Players reach into the side of a foosball table to take out the ball. The raw edge of that opening needs a lining that is pleasant to the hand and hides the board.

- The opening is 163 x 86 mm with 7 mm corner radii. It goes through an 18 mm panel and a 1 mm outer facing, both flush with the lining's ends.
- The clear opening left for the hand must be at least 145 x 75 mm.
- The outer facing is laid after the lining and is guided by it.
- The bottom edge is rubbed by hands and touched by a 35 mm, 26 g ball at each goal. There is no other load.
- Indoor use, with sweaty hands and spilt drinks.
- 600 linings a year; this does not pay for a mould of its own.

At 600 a year without a mould, the lining is a strip of 1 mm black ABS edge banding, cut to length and bent warm to shape. A laser would melt the edges that the hand rubs, and ABS gives off poisonous fumes under it. ABS is not harmed by sweat or drinks, and the colour goes right through, so scratches do not bare another colour.

The strip is 19 mm wide, the panel plus its facing, so both edges finish flush. Bent up, it measures 163 x 86 mm outside and leaves 161 x 84 mm for the hand. Its corners have an inside radius of 6 mm and follow the 7 mm corners of the opening.

The two ends meet at the middle of the top edge, with a 1 mm gap. There the joint is away from the hand and ball, which rub the bottom. The gap also takes up small errors in the strip's length and in the routed opening. The strip is glued to the panel, which backs it all round, so 1 mm is stiff enough.

CAD program (CadQuery, mm):

```python
"""Pocket rim. Edge banding round the pocket opening; its joint is at the top.

Y points up and counts from the table's playing surface; Z counts inward from the facing's outer face.
"""

import cadquery as cq

FACING = 1
BOARD = 18
POCKET_W, POCKET_H, POCKET_R, POCKET_Z, RIM = 161, 84, 6, -91, 1
RIM_W = FACING + BOARD

pocket = cq.Workplane("XY", origin=(0, POCKET_Z, 0))

pocket_opening = (
    pocket.rect(POCKET_W + 2 * RIM, POCKET_H + 2 * RIM)
    .extrude(RIM_W)
    .edges("|Z")
    .fillet(POCKET_R + RIM)
)
inside = pocket.rect(POCKET_W, POCKET_H).extrude(RIM_W).edges("|Z").fillet(POCKET_R)
joint = pocket.box(RIM, POCKET_H, RIM_W, centered=(True, False, False))

rim = pocket_opening.cut(inside).cut(joint)

result = rim
```
